Please design the shaft for the motors that turn anticlockwise seen from above. There are two in each quadcopter, so 6,000 a year.

All heights start at the motor's mounting face. Two ball bearings, 4 mm bore, sit at 1.6 to 5.6 mm and at 8.2 to 12.2 mm; their inner rings are 5.6 mm outside. The rotor's aluminium cap has a 5 mm bore from 13.7 to 17.3 mm and is fixed to the shaft for good. On it sits a propeller with a 7.5 mm high hub and 5.1 mm bore, clamped by an M5 flanged lock nut 7.1 mm high.

The rotor lifts with 13 N and takes 0.17 N m at up to 28,000 rpm. It must not pull out of the bearings in flight, yet a pilot should be able to take it out at the field with one small hand tool. Propeller drag must never loosen the nut. Crashes hit the propeller sideways.

Sideways knocks on a 4 mm journal call for a strong steel, so the shaft is 42CrMo4, turned, hardened and ground.

The journal is 3.993 mm, a sliding fit in both bearings, so the rotor comes out by hand. An M2 thread, 5 mm deep, in the lower end takes the screw and washer that hold the 13 N of lift. The shaft projects 0.1 mm below the lower bearing's face, which gives the rotor that much end float.

Above the bearings a 5.6 mm shoulder rests on the inner ring alone. A 7.6 mm collar follows. It supports the cap, so the nut squeezes propeller and cap against the collar and not against the bearings. The cap's seat is 5.01 mm, a light press.

The M5 thread starts 1.5 mm below the nut and ends 1.4 mm above it. It is right-handed: on an anticlockwise rotor, drag turns the nut tighter.

CAD program (CadQuery, mm):

```python
"""Shaft right-hand."""

import cadquery as cq

TUBE_H = 12.2
BEARING_BORE = 4
BEARING_LOW = 1.6
SHAFT_PRESS = 0.01
CAP_UNDER = 13.7
SEAT_Z = 17.3
SHAFT_D = 5
SHAFT_TOP = 33.3
END_FLOAT = 0.1
END_THREAD = 5
SHOULDER_D, COLLAR_D, COLLAR_Z = 5.6, 7.6, TUBE_H + 0.4  # the shoulder bears on the inner ring, the collar takes the nut's clamp
JOURNAL_D = BEARING_BORE - 0.007  # g5: the bell slides in and out by hand, and only the outer rings are pressed


def turned(profile):
    """The section of a round piece, from points (r, z)."""
    return cq.Workplane("XZ").polyline(profile).close()


SHAFT_END = BEARING_LOW - END_FLOAT
SHAFT_SEAT_D = SHAFT_D + SHAFT_PRESS

journal, seat, stud = JOURNAL_D / 2, SHAFT_SEAT_D / 2, SHAFT_D / 2
part = turned([(0, SHAFT_END), (journal - 0.2, SHAFT_END), (journal, SHAFT_END + 0.2), (journal, TUBE_H), (SHOULDER_D / 2, TUBE_H), (SHOULDER_D / 2, COLLAR_Z),
               (COLLAR_D / 2, COLLAR_Z), (COLLAR_D / 2, CAP_UNDER), (seat, CAP_UNDER), (seat, SEAT_Z - 0.3), (stud, SEAT_Z), (stud, SHAFT_TOP - 0.5), (stud - 0.5, SHAFT_TOP), (0, SHAFT_TOP)]).revolve(360, (0, 0, 0), (0, 1, 0))

end = cq.Workplane("XY", origin=(0, 0, SHAFT_END))
part = part.cut(end.circle(1).extrude(END_THREAD))
part = part.cut(end.circle(0.8).extrude(END_THREAD + 1.5))

result = part
```
